This panel closes one drawer of a chilled stack and links it to the robot or hand that pulls it. Positions are from the centre of its opening, which is 160 x 54 mm with 6 mm corners, in a flat frame. Drawers repeat every 65 mm of height. The tray's front wall stands 5 mm inside the frame's face and has M3 nuts at ±60, 14 below centre. Magnets of 5 x 2 mm lie 0.1 under the frame's face at ±86.4, 21 below centre, and need partners. A silicone seal has a bead 2.8 wide and 0.7 high, which starts 1.2 from the seal's end at the panel, and a lip that reaches 6 beyond its seat and works in a 1 mm gap. Steel pull pads, 14 across with M2.5 screws, go at ±80.5, 14 below centre; one may take the full 12 N. Fingers reach behind the ends from 88.5 outward. Inside it is 4 °C; ethanol wipes; 900 a year.

A metal panel would chill and sweat on the room side, so this one is milled from PVC plate, in two set-ups.

The panel is 181 x 62 x 5 mm. It leaves 3 mm to the next drawer and overhangs the finger recesses by 2 mm at each end. Behind it a plug, 152 x 46 x 6 mm, clears the opening by 4 mm all round and reaches the tray's wall. The seal sits round the plug: its 2.8 mm bead is pinched in a groove 2.5 mm wide and 0.7 deep, and its lip laps the frame by 2 mm.

Two strips, 1 mm high, meet the frame and set the lip's gap, so the seal is never crushed. The magnets sit in these strips, in pockets 2.1 mm deep. They stay 0.2 mm from their partners and don't strike.

The pad screws engage about 4.5 mm of the panel's 5. Counterbores 3 mm deep sink the tray screws' heads.

The part in CadQuery (millimetres):

```python
"""Drawer front, face up.

The origin is the opening's centre, at the panel's back, 1 mm before the frame's face.
FRONT_Z (the opening's centre), PAD_Z and MAGNET_Z are heights above the housing's underside.
"""

import cadquery as cq

SIDES = (-1, 1)
CLEAR = {2.5: 2.9, 3: 3.4, 4: 4.5}
FRONT_Z = 48
OPENING_W, OPENING_H, OPENING_R = 160, 54, 6
FRONT_W, FRONT_H, FRONT_T, FRONT_R, FRONT_GAP = 181, 62, 5, 4.5, 1
PLUG_PLAY, PLUG_T = 4, 6
STOP_W, STOP_H = 6.4, 52  # two strips round the magnets meet the frame and stop the drawer
PAD_X = 80.5
PAD_Z = 34
FRONT_SCREW_X, FRONT_BORE, FRONT_BORE_DEEP = 60, 6, 3
MAGNET_D, MAGNET_H, MAGNET_X, MAGNET_Z = 5, 2, 86.4, 27
MAGNET_SEAT, MAGNET_DEEP = MAGNET_D + 0.1, MAGNET_H + 0.1  # sunk, so that the magnets never strike each other
BEAD = 0.7
LIP_RISE = 1.2
GROOVE_W = 2.5  # narrower than the bead, which it pinches all round


def plate(w, h, r, top, depth, places=((0, 0),)):
    """Rounded plates that reach down from the level top."""
    return (
        cq.Workplane("XY", origin=(0, 0, top))
        .pushPoints(places)
        .rect(w, h)
        .extrude(-depth)
        .edges("|Z")
        .fillet(r)
    )


def plug(inset, top, depth):
    """A plate the given inset smaller than the opening all round."""
    return plate(OPENING_W - 2 * inset, OPENING_H - 2 * inset, OPENING_R - inset, top, depth)


STOPS = [(s * MAGNET_X, 0) for s in SIDES]
FRONT_SCREWS = [(s * FRONT_SCREW_X, PAD_Z - FRONT_Z) for s in SIDES]
FRONT_PADS = [(s * PAD_X, PAD_Z - FRONT_Z) for s in SIDES]
FRONT_MAGNETS = [(s * MAGNET_X, MAGNET_Z - FRONT_Z) for s in SIDES]

groove = plug(PLUG_PLAY, -LIP_RISE, GROOVE_W).cut(plug(PLUG_PLAY + BEAD, -LIP_RISE, GROOVE_W))
magnets = (
    cq.Workplane("XY", origin=(0, 0, -FRONT_GAP))
    .pushPoints(FRONT_MAGNETS)
    .circle(MAGNET_SEAT / 2)
    .extrude(MAGNET_DEEP)
)

front = (
    plate(FRONT_W, FRONT_H, FRONT_R, FRONT_T, FRONT_T)
    .union(plug(PLUG_PLAY, 0, PLUG_T))
    .cut(groove)
    .union(plate(STOP_W, STOP_H, 2, 0, FRONT_GAP, STOPS))
    .faces(">Z")
    .workplane(origin=(0, 0, FRONT_T))
    .pushPoints(FRONT_SCREWS)
    .cboreHole(CLEAR[3], FRONT_BORE, FRONT_BORE_DEEP)
    .faces(">Z")
    .workplane(origin=(0, 0, FRONT_T))
    .pushPoints(FRONT_PADS)
    .hole(2.5)
    .cut(magnets)
)

result = front
```
